We need the arm that carries the rear right motor of a folding quadcopter. Origin: hinge axis, arm's underside; x toward the motor, z up, mm.

- Hinge: Ø3.6 post on a Ø3.7 spigot. Body floor z0, roof z7.05 as far as x13; a Ø7 wave washer under a boss at z7.4 presses from above with 11 N.
- The arm folds 126° toward −y. Open stop: a wall at y4.6, x7 to 14. Folded stop: a bumper at x73, y−8.8, up to z4.2.
- A sprung nose, radius 1.25, z0 to 3.5, presses with up to 14 N at 142° (open) and 268° (folded). It must hold the arm against its stop.
- Motor axis x73, mounting face z5.6: Ø14.8 × 1.8 base, three M1.6 on Ø9, leads 5.4 toward the hinge. Thrust 0.77 N.
- Three Ø0.8 and two Ø0.4 leads leave past the hinge on +y.
- An undercover closes it from below: 1.4 screws at (21,0), (59,0), (75.6,±4.4). Its six-sided foot spans x80.2 to 89.8, 9.4 wide.

30,000 a year, dry weather.

An arm that is closed from below anyway can be a channel open below, so it comes out of a two-plate mould. I choose ABS with 1.1 mm walls.

The root is a ring 10.8 mm across and 6.9 high with a 3.9 mm bore, which fits under the roof. Past the body's edge the beam rises to 9.4 mm for stiffness, then falls toward the motor.

The leads get a slot in the +y wall that is open below, so they are laid in and not threaded. The ring's upper half is cut away above z 3.5 on that side, and there they wind round a 6 mm hub as the arm folds. Only the upper mould half can form the hub there, and a hub that widened upward would catch it by 0.04 mm a side. So above that sill it tapers upward, to 5.8 mm at its top, and starts 0.05 mm a side inside its lower part, which allows for a slight mismatch of the halves. In the slot, which the lower half forms, the hub widens upward.

Below z 3.6 the ring has two notches, which would take the nose 0.95 mm deep. Each lies 2.5° beyond its stop, so the sprung nose stays on one flank, 0.63 mm deep, and draws the arm against the stop.

The motor's base sinks into a 17.8 mm pod with a 1.2 mm floor. A slanted cap beyond it covers the foot.

The part in FreeCAD (millimetres):

```python
"""Rear right arm."""

import FreeCAD as App
import Part
from FreeCAD import Vector
from math import atan2, cos, degrees, hypot, radians, sin, tan

WALL = 1.1  # shell wall
DRAFT = 0.6  # ribs, bosses and cores
PLAY = 0.1  # a side, between mouldings that fit or run
LEAD_IN = 0.3
SCREW_D, SCREW_HIGH, SCREW_PILOT, SCREW_BOSS = 1.4, 1.15, 1.1, 3.2
SMALL_SCREW_L = 4
SEAT = 1.2  # plastic under a screw's head
M16_CLEAR = 1.8
ARM_L, ARM_HALF, ARM_DRAFT = 73, 4.6, 1
RING_R, RING_H, RING_WALL, RING_HUB = 5.4, 6.9, 1.2, 6
POST_D = 3.6
SPINE_T, SPINE_END = 1.6, 13.4  # rib in an arm's root
WINDOW_FROM, WINDOW_TO, WINDOW_Z = 100, 228, 3.5  # the notch in the ring's upper half: where it starts and ends, and its sill
SLOT_X, SLOT_TO = 4.6, 112  # the slot that the leads are laid into from below: end of the arm's wall, and start of the ring
POD_R, POD_H, POD_SEAT = 8.9, 7.4, 5.6
BEAM = [(0, ARM_HALF, 6.4, 4, RING_H), (13.4, ARM_HALF, 6.4, 4, RING_H), (15.4, ARM_HALF, 7.3, 3.2, 8.7), (18, ARM_HALF, 7.7, 2.9, 9.4),
        (56, ARM_HALF, 5.8, 2.9, 7.4), (62, 5, 5.1, 2.9, 7.2), (68, 6, 4, 2.9, 7)]
COVER_T = WALL
COVER_SCREWS = (21, 59)
LEG_SCREW = (2.6, 4.4)  # two screws beside the leg, from the motor's axis
CAP_FROM, CAP_SLOPE = 9, 0.46  # the slanted cap over the leg, measured from the motor's axis
REAR_LEG = (7.2, 2.9, 11.6, 4.7, 16.8, 2.7)
SWEEP, FOLD = 38, -126
DETENT_T = 0.4
DETENT_BEND = 0.85
NOTCH_DEEP = 0.95
NOTCH_HALF = 40
NOTCH_LEAD, NOTCH_FLARE = 2.5, 0.8  # each notch lies this angle beyond its stop, and so draws the arm against it; height of its lead-in
BASE_D = 14.8
MOTOR_PCD = 9
LEAD_R = 5.4
BEARING_D = 4
UP = Vector(0, 0, 1)


def slope(angle):
    return tan(radians(angle))


def rectangle(x0, x1, y0, y1, radius=0):
    return [(x0, y0, radius), (x1, y0, radius), (x1, y1, radius), (x0, y1, radius)]


def shifted(points, gap):
    """The counter-clockwise outline with each side moved inward by the gap."""
    ways = [Vector(b[0] - a[0], b[1] - a[1], 0).normalize() for a, b in zip(points, [*points[1:], points[0]])]
    moved = []
    for k, (x, y, *radius) in enumerate(points):
        p, q = ways[k - 1], ways[k]
        move = (q - p) * (gap / p.cross(q).z)
        r = max(radius[0] - gap, 0.3) if radius and radius[0] else 0
        moved.append((x + move.x, y + move.y, r))
    return moved


def outline(points, z=0):
    """A closed wire at height z through points (x, y, corner radius)."""
    spots, corners = [Vector(p[0], p[1], z) for p in points], []
    for k, p in enumerate(spots):
        a, b = (spots[k - 1] - p).normalize(), (spots[(k + 1) % len(spots)] - p).normalize()
        r, half = (*points[k], 0)[2], a.getAngle(b) / 2
        if r:
            middle = (a + b).normalize()
            corners.append((p + a * (r / tan(half)), p + middle * (r / sin(half) - r), p + b * (r / tan(half))))
        else:
            corners.append((p,))
    edges = []
    for corner, following in zip(corners, [*corners[1:], corners[0]]):
        if len(corner) == 3:
            edges.append(Part.Arc(*corner).toShape())
        edges.append(Part.LineSegment(corner[-1], following[0]).toShape())
    return Part.Wire(edges)


def ruled(wires):
    """A straight loft whose flat sides are true planes."""
    faces = []
    for face in Part.makeLoft(wires, True, True).Faces:
        if isinstance(face.Surface, Part.BSplineSurface) and face.findPlane(1e-6):
            points = [v.Point for v in face.OuterWire.OrderedVertexes]
            face = Part.Face(Part.makePolygon([*points, points[0]]))
        faces.append(face)
    skin = Part.makeCompound(faces)
    skin.sewShape()
    return Part.Solid(skin.Shells[0])


def faceted(points, levels, leans):
    """The solid whose plan at levels[0] is given and whose sides lean inward from level to level.
    leans: an angle for each stage."""
    gap, wires = 0, [outline(points, levels[0])]
    for below, z, lean in zip(levels, levels[1:], leans):
        gap += abs(z - below) * slope(lean)
        wires.append(outline(shifted(points, gap), z))
    return ruled(wires)


def block(x0, x1, y0, y1, z0, z1):
    return Part.makeBox(x1 - x0, y1 - y0, z1 - z0, Vector(x0, y0, z0))


def rib(x0, x1, y0, y1, root, tip):
    """A drafted rib or pocket; the rectangle is its size at the tip."""
    return faceted(rectangle(x0, x1, y0, y1), (tip, root), (-DRAFT,))


def peg(at, root, tip, d, draft=DRAFT, seam=0):
    """A drafted boss, pin or hole of diameter d at its tip; seam is the angle at which its surface closes."""
    (low, r_low), (high, r_high) = sorted([(tip, d / 2), (root, d / 2 + abs(tip - root) * slope(draft))])
    base = Vector(at[0], at[1], low)
    return Part.makeCone(r_low, r_high, high - low, base).rotated(base, UP, seam)


def pilot(at, mouth, depth):
    """The upward hole for a thread-forming screw, with its lead-in."""
    r, taper = SCREW_PILOT / 2, depth * slope(DRAFT)
    lead = Part.makeCone(SCREW_D / 2, r + taper / 3, LEAD_IN, Vector(at[0], at[1], mouth))
    hole = Part.makeCone(r + taper / 3, r - 2 * taper / 3, depth - LEAD_IN, Vector(at[0], at[1], mouth + LEAD_IN))
    return lead.fuse(hole)


def polar(r, angle):
    return r * cos(radians(angle)), r * sin(radians(angle))


def ring_window():
    """The wedge that is cut from the top of an arm's root ring."""
    rim = [polar(RING_R + 2, WINDOW_FROM + k * (WINDOW_TO - WINDOW_FROM) / 3) for k in range(4)]
    return faceted([(0, 0), *rim], (WINDOW_Z, RING_H + 1), (-DRAFT,))


def lead_slot():
    """It is open below and to the side, so that the leads are laid in and not threaded."""
    inside, far = ARM_HALF - WALL - 0.3, RING_R + 1.5
    plan = [(0, 0), (SLOT_X + 1, 0), (SLOT_X + 1, inside), (SLOT_X, inside + 0.8), (SLOT_X, far), polar(far, SLOT_TO)]
    return faceted(plan, (RING_H - WALL, 0), (-DRAFT,))


NOSE_R = DETENT_BEND + DETENT_T


def ring_notches():
    """For the detent's nose, open and folded."""
    apex, far = RING_R - NOTCH_DEEP + NOSE_R - NOSE_R / sin(radians(NOTCH_HALF)), RING_R + 0.5
    half = (far - apex) * slope(NOTCH_HALF)
    notch = faceted([(apex, 0, 0.9), (far, -half, 0), (far, half, 0)], (WINDOW_Z + PLAY, NOTCH_FLARE, 0), (-DRAFT, -30))
    return [notch.rotated(Vector(), UP, 180 - SWEEP - angle) for angle in (NOTCH_LEAD, FOLD - NOTCH_LEAD)]


def beam(inset, end=ARM_L):
    wires = []
    for x, half, eave, crest_half, crest in BEAM:
        eave, crest_half = min(eave - 0.45 * inset, crest - inset - 0.4), min(crest_half - 0.45 * inset, half - inset - 0.5)
        side = [(half - inset, 0), (half - inset - eave * slope(ARM_DRAFT), eave), (crest_half, crest - inset)]
        section = [*side, *((-y, z) for y, z in side[::-1]), side[0]]
        at = x + (0.3 * inset if 0 < x < 20 else 0)
        wires.append(Part.makePolygon([Vector(at, y, z) for y, z in section]))
    return ruled(wires).common(block(-1, end, -POD_R, POD_R, -1, 11)).removeSplitter()


def cap_plan(inset=0):
    inner, inner_half, wide, wide_half, tip, tip_half = REAR_LEG
    corners = [(inner, -inner_half, 0.6), (wide, -wide_half, 0.8), (tip, -tip_half, 0.6), (tip, tip_half, 0.6), (wide, wide_half, 0.8), (inner, inner_half, 0.6)]
    return shifted([(ARM_L + x, y, r) for x, y, r in corners], inset)


def under_cap(depth):
    """All that lies more than depth under the slanted cap at an arm's tip."""
    x, top = ARM_L + CAP_FROM, POD_H - 0.05 - depth
    side = [(0, -40), (x + 12, -40), (x + 12, top - 12 * CAP_SLOPE), (x, top), (0, top), (0, -40)]
    return Part.Face(Part.makePolygon([Vector(a, -12, b) for a, b in side])).extrude(Vector(0, 24, 0))


POD = (ARM_L, 0)
POD_FLOOR = POD_SEAT - SEAT
COVER_SEAT = SCREW_HIGH + 0.05
LEG_SCREWS = [(ARM_L + LEG_SCREW[0], s * LEG_SCREW[1]) for s in (-1, 1)]


def right_arm():
    foot = Part.Face(outline(cap_plan(0.03))).extrude(Vector(0, 0, POD_H))
    cap = foot.common(under_cap(0))
    # under the cap, the pod's wall is drafted the other way
    leg_seat = foot.common(under_cap(WALL)).cut(peg(POD, POD_H, 0, 2 * POD_R - 0.4, seam=180))

    part = beam(0).fuse([peg((0, 0), 0, RING_H, 2 * RING_R - 2 * RING_H * slope(DRAFT)), peg(POD, 0, POD_H, 2 * POD_R - 0.2, 0.8), cap])
    part = part.removeSplitter()
    # the channel, from the ring to the pod
    part = part.cut([beam(WALL, ARM_L - POD_R - 0.3), peg(POD, 0, POD_FLOOR, 2 * (POD_R - WALL) - 0.1)])
    part = part.cut(beam(WALL).common(block(ARM_L - POD_R - 1, ARM_L, -POD_R, POD_R, 0, POD_FLOOR)))
    # with an opening from the pod to the foot
    part = part.cut([leg_seat, rib(ARM_L + 6, ARM_L + POD_R + 1, -2.4, 2.4, -1, POD_FLOOR)]).removeSplitter()

    # hinge: a solid ring with the slot and the window for the leads, hub with its rib, and the detent's notches
    part = part.fuse(peg((0, 0), RING_H - WALL / 2, 0, 2 * (RING_R - RING_WALL), seam=180)).removeSplitter()
    part = part.cut([lead_slot(), *ring_notches()])
    part = part.fuse([peg((0, 0), RING_H, 0, RING_HUB - 0.1),
                      rib(RING_HUB / 2 - 0.5, SPINE_END, -SPINE_T / 2, SPINE_T / 2, RING_H - WALL / 2, 0)]).removeSplitter()
    part = part.cut(ring_window())
    # the window is formed from above, so the hub tapers upward in it
    part = part.fuse(peg((0, 0), WINDOW_Z - 1, RING_H, RING_HUB - 0.2)).removeSplitter()
    part = part.cut(Part.makeCylinder(POST_D / 2 + 1.5 * PLAY, RING_H))
    part = part.cut([peg((0, 0), z, z + way * LEAD_IN, POST_D + 3 * PLAY, 45) for z, way in ((0, 1), (RING_H, -1))])

    # motor seat
    part = part.cut(peg(POD, POD_H + 1, POD_SEAT, BASE_D + 2 * PLAY))
    part = part.cut(peg(POD, POD_H, POD_H - LEAD_IN, BASE_D + 2 * PLAY, 45))
    holes = [Part.makeCylinder(BEARING_D / 2, SEAT, Vector(ARM_L, 0, POD_FLOOR))]
    for angle in (0, 120, 240):
        x, y = polar(MOTOR_PCD / 2, angle)
        holes.append(Part.makeCylinder(M16_CLEAR / 2, SEAT, Vector(ARM_L + x, y, POD_FLOOR)))
    x = ARM_L - LEAD_R
    holes.append(Part.Face(outline(rectangle(x - 1.4, x + 1.4, -1.9, 1.9, 0.8), POD_FLOOR)).extrude(Vector(0, 0, SEAT)))
    part = part.cut(holes)

    room = beam(WALL / 2)
    fittings = [peg((x, 0), 10, COVER_SEAT + COVER_T, SCREW_BOSS).common(room) for x in COVER_SCREWS]
    for x, y in LEG_SCREWS:  # bosses, each tied to the pod's wall
        tie = rib(hypot(x - ARM_L, y), POD_R - WALL + 0.2, -1.2, 1.2, POD_FLOOR + 0.2, COVER_T + PLAY)
        fittings.append(peg((x, y), POD_FLOOR + 0.3, COVER_T, SCREW_BOSS))
        fittings.append(tie.rotated(Vector(), UP, degrees(atan2(y, x - ARM_L))).translated(Vector(ARM_L, 0, 0)))
    part = part.fuse(fittings).removeSplitter()
    pilots = [pilot(at, COVER_T, SMALL_SCREW_L - COVER_T + 0.6) for at in LEG_SCREWS]
    pilots += [pilot((x, 0), COVER_SEAT + COVER_T, SMALL_SCREW_L - COVER_T + 0.8) for x in COVER_SCREWS]
    return part.cut(pilots).removeSplitter()


result = right_arm()
Part.show(result)
```
